The strap that holds a hand exoskeleton across the palm turns back on itself at the thumb side. This part gives it something to turn round.

Measured from the middle of the part's hole for its cross pin:

- The pin is a coiled spring pin, 2 × 24 mm, 2.2 mm across when free. It is driven in once the part is in its pocket, and grips in 2 mm holes in the base at both ends.
- The part sits in a pocket 14.9 mm long along the pin and 4.4 mm wide. The pocket's roof is 7 mm above the pin and its mouth 4 mm below.
- Two M2.5 set screws press on one broad face, 0.5 mm above the pin's axis, at the middle and 5 mm to one side. They keep the part from swinging.
- The strap is 8 mm wide and 1 mm thick, with 1.2 mm of hook tape on its tail. It must thread through below the pocket's mouth.
- Strap pull: 30 N, from a 30 N knock under a finger.
- Sweat; 10 a year.

The part is a small closed frame, 14.5 × 17 mm, cut by laser from 4 mm 6061-T6 and anodised against sweat. It fills the pocket with 0.2 mm a side.

The pin's hole is drilled through the full 14.5 mm length at 2.1 mm. The part goes up into the pocket first, and the pin is then driven through base and part together. It springs out to fill the hole, which does no harm, as the part need not turn. The 4 mm thickness leaves 0.95 mm of metal on each side of that hole, and 0.45 mm at its very ends, where the part's edges are rounded.

The window is 8.5 mm wide for the 8 mm strap. It reaches 11.5 mm below the pin, so 7.5 mm of it stays open under the pocket's mouth, enough to thread the tail with its hook tape. The bar below is 3 mm high and 4 mm thick. Under 30 N it sees about 30 × 8.5 / 8 / 5.7 = 5.6 MPa, so the strap's turn and the pin's hole set the sizes, not strength. Left square from the laser, the bar's four long edges would chafe the strap. So the edges of both broad faces are rounded to 0.5 mm, round the outside and round the window, before the part is anodised.

CAD program (build123d, mm):

```python
"""Shackle. Hangs on its pin, along x; the palm strap turns round its lower bar.
y is up, and z = 0 is a broad face: the middle of the pin's hole lies at (0, 0, 2)."""

from build123d import *

X = Vector(1, 0, 0)
SUBTRACT = Mode.SUBTRACT
PIN_LOOSE = 2.1
SHACKLE_T = 4
SHACKLE_L = 14.5
SHACKLE_BAR = -13
PALM_W = 8
BAR = 3


def bore(at, way, diameter, depth):
    """A round hole's room, from a point along a direction."""
    return Solid.make_cylinder(diameter / 2, depth, Plane(at, z_dir=way))


with BuildPart() as shackle:
    with BuildSketch():
        with Locations((0, 2.5)):
            RectangleRounded(SHACKLE_L, 2.5 - SHACKLE_BAR + BAR / 2, 1.5, align=(Align.CENTER, Align.MAX))
        with Locations((0, SHACKLE_BAR + BAR / 2)):
            RectangleRounded(PALM_W + 0.5, 8, 0.5, align=(Align.CENTER, Align.MIN), mode=SUBTRACT)
    extrude(amount=SHACKLE_T)
    fillet(shackle.edges().group_by(Axis.Z)[-1] + shackle.edges().group_by(Axis.Z)[0], 0.5)  # square edges would chafe the strap
    add(bore((-SHACKLE_L / 2, 0, SHACKLE_T / 2), X, PIN_LOOSE, SHACKLE_L), mode=SUBTRACT)

result = shackle.part
```
